All round a vehicle, a glowing line shows its state. It lies between an aluminium floor plate and the covers above, and everything on top of it is clamped through it.
- Outline of plate and covers: 516 x 776 mm, corners cut along x + y = 574 from the middle and rounded 40.
- Eighteen M4 screws pass upward at (±55, ±380), (±155, ±380), (±250, ±250), (±250, ±150) and (±250, 0).
- Source: an LED strip 10 mm wide and 2 mm thick, stuck on from inside.
- Scanner feet of 66 mm stand on the plate at (±182, -308) and (±180, 310).
- Load: covers of under 50 N, and the screws' clamping.
- Temperature changes by 20 K.
- The line must be seen from every side.
- 60 a year.

Acrylic carries the light from the strip on its inner edge to the outer one, and a laser leaves both edges bright without polishing. I make it one closed ring, so there is no dark joint at any corner.

The ring is 15 mm thick, which gives the 10 mm strip room above and below. It is 22 mm wide. The cut corners set that limit: there the scanner feet come within 4.4 mm of the inner edge, and the strip takes 2 mm of that.

The screw holes lie 8 mm from the outer edge and are 5 mm wide. Acrylic grows more than the aluminium under it, by 410 x 47e-6 x 20 = 0.39 mm at the far screws, and the holes allow 0.5 mm. In tight holes the screws would press on the acrylic.

The model, in CadQuery:

```python
"""Light band."""

import math
import cadquery as cq

SLACK_HOLE = 5  # round M4 in long plastic pieces, which grow more than the metal under them
LIGHT_Z = (269, 284)
LIGHT_W = 22
RIM_X = 258
RIM_Y = 388
RIM_CORNER = 574
RIM_ROUND = 40
RIM_BOLTS = [(s * x, y) for s in (-1, 1) for x, y in ((55, 380), (155, 380), (250, 250))]  # near the outer edge, where a key reaches them from below
SILL_BOLTS, SILL_BOLT_X = (-150, 0, 150), 250
ROOT2 = math.sqrt(2)


def octagon(x, y, corner, inset=0):
    """A rectangle of half sizes x and y, cut off where x + y = corner."""
    x, y, corner = x - inset, y - inset, corner - inset * ROOT2
    a, b = corner - y, corner - x
    return [(a, -y), (x, -b), (x, b), (a, y), (-a, y), (-x, b), (-x, -b), (-a, -y)]


def rim_prism(inset=0):
    return (
        cq.Workplane("XY", origin=(0, 0, LIGHT_Z[0]))
        .polyline(octagon(RIM_X, RIM_Y, RIM_CORNER, inset))
        .close()
        .extrude(LIGHT_Z[1] - LIGHT_Z[0])
        .edges("|Z")
        .fillet(RIM_ROUND - inset)
    )


def rim_bolts():
    return [(x, s * y) for s in (-1, 1) for x, y in RIM_BOLTS] + [(s * SILL_BOLT_X, y) for s in (-1, 1) for y in SILL_BOLTS]


result = (
    rim_prism()
    .cut(rim_prism(LIGHT_W))
    .faces(">Z")
    .workplane(origin=(0, 0, LIGHT_Z[1]))
    .pushPoints(rim_bolts())
    .hole(SLACK_HOLE)
)
```
